Each phase of a drone motor's lead ends in a round pin that plugs into a spring socket for 4.5 mm pins; it carries 31 A continuously and 80 A for 30 s, and 120,000 are made a year. From the front face of the plug's floor, the pin passes back through a 4.7 mm hole 1.5 mm long, is held directly behind it by a plate 1.5 mm thick with a side slot 3.7 mm wide, and then takes a soldered wire of 6 mm². In front, a silicone collar 3.5 mm long must lie round it inside the socket's 5.2 mm mouth, and the plug's rim stands 14.5 mm from the floor, in air that carries spray.

Copper is chosen for the current, gold-plated against corrosion. All features are round, so the pin is turned from rod, 21.6 mm long and 4.5 mm across.

It reaches 12.5 mm in front of the floor, 2 mm short of the rim, so the rim guards it. The first 3.5 mm is a groove of 3.6 mm diameter for the silicone. That leaves 9 mm for the spring socket, of which the last 1.2 mm is rounded for easy entry.

A 1.5 mm land lies in the floor's hole. Behind it a second groove, 1.6 mm wide and 3.6 mm across, drops sideways into the slotted plate. The grooves still have 10.2 mm² of copper, more than the wire's 6.

The solder cup is 3.5 mm in bore and 5 mm deep. Its wall of 0.5 mm has 6.3 mm², again no less than the wire.

CAD program (FreeCAD, mm):

```python
"""Contact. Upward from the mouth of its solder cup at z = 0: a groove for the slotted plate (the insert), a land in the plug's floor, a groove for the silicone collar, and the pin.
The floor's front face is at z = 9.1; FLOOR_Z, INSERT_Z and CUP_Z are measured from the plug's rear face."""

import FreeCAD as App
import Part
from FreeCAD import Vector

PLUG_WALL = 1.5
FLOOR_Z = 19
CONTACT_D = 4.5
CONTACT_L = 12.5
TIP_R = 1.2
GROOVE_D, CUP_L, CUP_BORE, CUP_DEPTH = 3.6, 6, 3.5, 5
INSERT_T = 1.5
SLIP = 0.1
SEAL_L = 3.5
INSERT_Z = FLOOR_Z - PLUG_WALL - INSERT_T
CUP_Z = INSERT_Z - SLIP - CUP_L


def rims(part, z, diameter):
    """The circular edges of that diameter at that height."""
    return [e for e in part.Edges if isinstance(e.Curve, Part.Circle) and abs(e.Curve.Center.z - z) < 1e-4 and abs(2 * e.Curve.Radius - diameter) < 1e-4]


floor = FLOOR_Z - CUP_Z
contact = Part.makeCylinder(CONTACT_D / 2, floor + CONTACT_L)
contact = contact.makeFillet(TIP_R, rims(contact, floor + CONTACT_L, CONTACT_D))
for z, width in ((CUP_L, INSERT_T + SLIP), (floor, SEAL_L)):
    base = Vector(0, 0, z)
    groove = Part.makeCylinder(GROOVE_D / 2 + 1, width, base).cut(Part.makeCylinder(GROOVE_D / 2, width, base))
    contact = contact.cut(groove)
contact = contact.cut(Part.makeCylinder(CUP_BORE / 2, CUP_DEPTH))

result = contact
Part.show(result)
```
